Two of these in each dock feed the parked robot with charging current, up to 1 A at 24 V.

Datum: x from the docked robot's centre toward the dock's rear, z from the floor.

- Robot's contact pad: flat, facing down at z 8.8, 16 mm long and 21 mm wide, centred at x 110.5. The robot arrives along x.
- Dock deck: top at z 6, with a slot 16 × 11 mm centred at x 111.5.
- Mounting: a seat under the deck at z 4.1, facing down, with two 1.9 mm plastic studs at x 138 and 154.
- Floor of the dock: z 2.6.
- The supply lead is soldered on near x 158.

Press on the pad with 0.7 N or more for thousands of dockings, with dust and damp about. 120,000 a year.

Spring and conductor in one piece: phosphor bronze strip, 9 × 0.5 mm, stamped and bent, then nickel plated against damp.

It lies flat under the deck from x 158 and rises through the slot as a hump with 45° flanks, so the pad rides up on it from either side. Free, the hump stands at z 9.8, and the pad presses it down by 1 mm.

The free length from the front stud is 27.5 mm. If the stud heads leave slight play, the 16 mm between them bends too. With I = 0.094 mm⁴ and E = 110 GPa, the force is then 3EI × 1/(27.5² × 43.5) = 0.94 N; held tight, 1.5 N. At the front stud's hole, where 7 mm of width is left, stress is at most 140 MPa, low enough for many dockings.

Two 2 mm holes fit the studs, which are melted over into heads. Two studs also stop the strip from turning.

The model, in FreeCAD:

```python
"""Dock contact strip. x runs from the docked robot's centre; z = 0 is the underside of the strip's flat part, 3.6 above the floor."""

import math
import FreeCAD as App
import Part
from FreeCAD import Vector

PAD = (110.5, 45)
PAD_T = 0.4
PLINTH_Z = 9.2
STRIP_ROOT, SPRING_T, SPRING_W, SPRING_Z, SPRING_BEND_R, SPRING_PRELOAD = 158, 0.5, 9, 3.6, 1.5, 1  # contact strips
STUD_PLACES = (4, 20)
STUD_HOLE = 2


def tan(angle):
    return math.tan(math.radians(angle))


def outline(*corners):
    """A polygon; a third number rounds that corner."""
    points = [Vector(c[0], 0, c[1]) for c in corners]
    runs = []  # one point for a sharp corner; start, middle and end of the arc for a round one
    for i, corner in enumerate(corners):
        p = points[i]
        if len(corner) == 3 and corner[2]:
            r = corner[2]
            u = (points[i - 1] - p).normalize()
            v = (points[(i + 1) % len(points)] - p).normalize()
            half = u.getAngle(v) / 2
            reach = r / math.tan(half)
            middle = p + (u + v).normalize() * (r / math.sin(half) - r)
            runs.append([p + u * reach, middle, p + v * reach])
        else:
            runs.append([p])
    edges = []
    for run, following in zip(runs, runs[1:] + runs[:1]):
        if len(run) == 3:
            edges.append(Part.Arc(*run).toShape())
        edges.append(Part.LineSegment(run[-1], following[0]).toShape())
    return Part.Face(Part.Wire(edges))


CONTACT_RISE = PLINTH_Z - PAD_T + SPRING_PRELOAD - SPRING_Z  # drawn free; the pad presses it down with 0.9 N


def contact_path():
    """Corners of the strip's underside, from its root to its tip; the hump lies under the robot's pad."""
    peak = CONTACT_RISE - SPRING_T + SPRING_BEND_R * (math.sqrt(2) - 1)
    return [(STRIP_ROOT, 0), (PAD[0] + peak, 0), (PAD[0], peak), (PAD[0] - 4, peak - 4)]


def make_dock_contact():
    root, knee, peak, tip = contact_path()
    t, slant = SPRING_T, SPRING_T * math.sqrt(0.5)
    profile = outline(root, (*knee, SPRING_BEND_R + t), (*peak, SPRING_BEND_R), tip, (tip[0] - slant, tip[1] + slant),
                      (peak[0], peak[1] + 2 * slant, SPRING_BEND_R + t), (knee[0] + t * tan(22.5), t, SPRING_BEND_R), (root[0], t))
    profile.translate(Vector(0, -SPRING_W / 2, 0))
    strip = profile.extrude(Vector(0, SPRING_W, 0))
    holes = [Part.makeCylinder(STUD_HOLE / 2, t, Vector(STRIP_ROOT - k, 0, 0)) for k in STUD_PLACES]
    return strip.cut(holes)


result = make_dock_contact()
Part.show(result)
```
